This insert holds an air-throttling needle and its seat in an aluminium block, and seals both. Depths are from the block's end face, inward positive.

The block offers a 12 mm bore to 4 deep with a lead-in, then M11 x 0.75 to 12 deep. The needle has an M5.5 x 0.5 thread and a collar 6.22 across, at 3.5 to 6.5 when shut. The collar's 1 mm O-ring sits on a 4.7 root. The needle goes in from the inner end, travels 6 outward and must stop there; leave it 1 mm spare inward.

A seat sleeve follows it in: spigot 8.03 across from 7.5 to 11.5, then a 7.6 neck. Its air holes start at 12.6 and must stay clear. The knob's 10 mm cup has its rim at -0.5 and its floor at -9 when shut, and both also need 1 mm spare.

Loads: 15 bar, 355 N pushing the sleeve inward, 0.5 N m from the knob. Air is -20 to 70 °C. Quantity: 6,000 a year.

The sleeve must be locked in after the needle, so I roll a thin rim behind its spigot. I use CW617N, with less lead than C360, but its cold ductility is limited, so trials must show that the rim doesn't crack. On the spigot's 4.9 mm² step, 355 N gives 72 MPa; a push-out test must prove the rim's root.

All bores and threads are turned in one chucking, which keeps needle and seat in line. The 6.3 mm guide bore squeezes the collar's O-ring 20% and ends 6 mm beyond the shut collar, so its shoulder is the opening stop. Outside it, 5.5 mm of M5.5 thread drives the needle.

The head is 11.92 across, with an O-ring groove 1.4 wide down to 10.4. It pulls up against the block's shoulder; a relief lets the thread finish before it. About 5.5 mm of M11 thread holds the 170 N that 15 bar puts on the 12 mm circle. It must go in with threadlocker, or the knob's 0.5 N m against the opening stop could unscrew it.

An 8 mm hexagon, milled last, takes the spanner. Its corners are 9.24 across and clear the knob's cup.

CAD program (FreeCAD, mm):

```python
"""Cartridge, drawn with its rim rolled in. The rim is turned 9 across with the spigot's 8 mm bore, and rolled down onto the sleeve's neck after fitting.

z = 0 is the inner end, 12.5 deep in the block, and z points outward.
"""

import math

import FreeCAD as App
import Part
from FreeCAD import Vector


def flare(length, angle):
    """What a cone gains in diameter, at so many degrees a side."""
    return 2 * length * math.tan(math.radians(angle))


LENGTH = 64
END = LENGTH / 2
MOUTH_D = 12
MOUTH_DEPTH = 4  # the cartridge's shoulder
MOUNT_D = 11
GROOVE_W = 1.4
GLAND = 0.8
LEAD_L, LEAD_ANGLE = 1, 20  # the O-rings' lead-ins, ISO 3601-2
LEAD_FLARE = flare(LEAD_L, LEAD_ANGLE)
KNOB_GAP = 0.5
CUP_DEPTH = 8.5
KNOB_X = END + KNOB_GAP
PLAY = 0.08
OVERTRAVEL = 1  # room ahead of knob and collar when the needle is shut
BARREL_L, HEAD_L, HEX_AF = 12, 3.5, 8
RELIEF_D, RELIEF_W, MOUNT_CHAMFER = 9.8, 1.5, 0.5
SPIGOT_D, SPIGOT_L, GUIDE_D = 8, 4, 6.3
FEED_D = 5.5
STROKE = 6
COLLAR_L = 3
RIM_D, RIM_L = 9, 1  # rolled in behind the sleeve's spigot
SPIGOT_DEPTH = RIM_L + SPIGOT_L
HEAD_Z = BARREL_L - HEAD_L
CARTRIDGE_X = END - MOUTH_DEPTH - HEAD_Z
CARTRIDGE_L = KNOB_X + CUP_DEPTH - OVERTRAVEL - CARTRIDGE_X
HEX_L = CARTRIDGE_L - BARREL_L
GUIDE_DEPTH = SPIGOT_DEPTH + OVERTRAVEL + COLLAR_L + STROKE
NECK_D = 7.6


def groove(root_d, z, width):
    """The room of a turned groove that starts at z."""
    ring = Part.makeCylinder(root_d, width, Vector(0, 0, z))
    return ring.cut(Part.makeCylinder(root_d / 2, width, Vector(0, 0, z)))


rim_bore = NECK_D
rim_r = math.sqrt(RIM_D**2 - SPIGOT_D**2 + rim_bore**2) / 2
mount_z = RIM_L + MOUNT_CHAMFER

hex_r = HEX_AF / 2 / math.cos(math.radians(30))
corners = [
    Vector(hex_r * math.cos(math.radians(60 * i)), hex_r * math.sin(math.radians(60 * i)), BARREL_L)
    for i in range(6)
]
hexagon = Part.Face(Part.makePolygon(corners + corners[:1]))

cartridge = Part.makeCylinder(rim_r, RIM_L).multiFuse([
    Part.makeCone(MOUNT_D / 2 - MOUNT_CHAMFER, MOUNT_D / 2, MOUNT_CHAMFER, Vector(0, 0, RIM_L)),
    Part.makeCylinder(MOUNT_D / 2, HEAD_Z - mount_z, Vector(0, 0, mount_z)),
    Part.makeCylinder((MOUTH_D - PLAY) / 2, HEAD_L, Vector(0, 0, HEAD_Z)),
    hexagon.extrude(Vector(0, 0, HEX_L)),
]).removeSplitter()
cartridge = cartridge.cut(groove(RELIEF_D, HEAD_Z - RELIEF_W, RELIEF_W))
cartridge = cartridge.cut(groove(MOUTH_D - 2 * GLAND, HEAD_Z + (HEAD_L - GROOVE_W) / 2, GROOVE_W))

# Sleeve seat, seal bore with its lead-in, and needle thread
for bore in (
    Part.makeCylinder(FEED_D / 2, CARTRIDGE_L),
    Part.makeCylinder(rim_bore / 2, RIM_L),
    Part.makeCylinder(SPIGOT_D / 2, SPIGOT_L, Vector(0, 0, RIM_L)),
    Part.makeCone((GUIDE_D + LEAD_FLARE) / 2, GUIDE_D / 2, LEAD_L, Vector(0, 0, SPIGOT_DEPTH)),
    Part.makeCylinder(GUIDE_D / 2, GUIDE_DEPTH - SPIGOT_DEPTH, Vector(0, 0, SPIGOT_DEPTH)),
):
    cartridge = cartridge.cut(bore)

result = cartridge.removeSplitter()
Part.show(result)
```
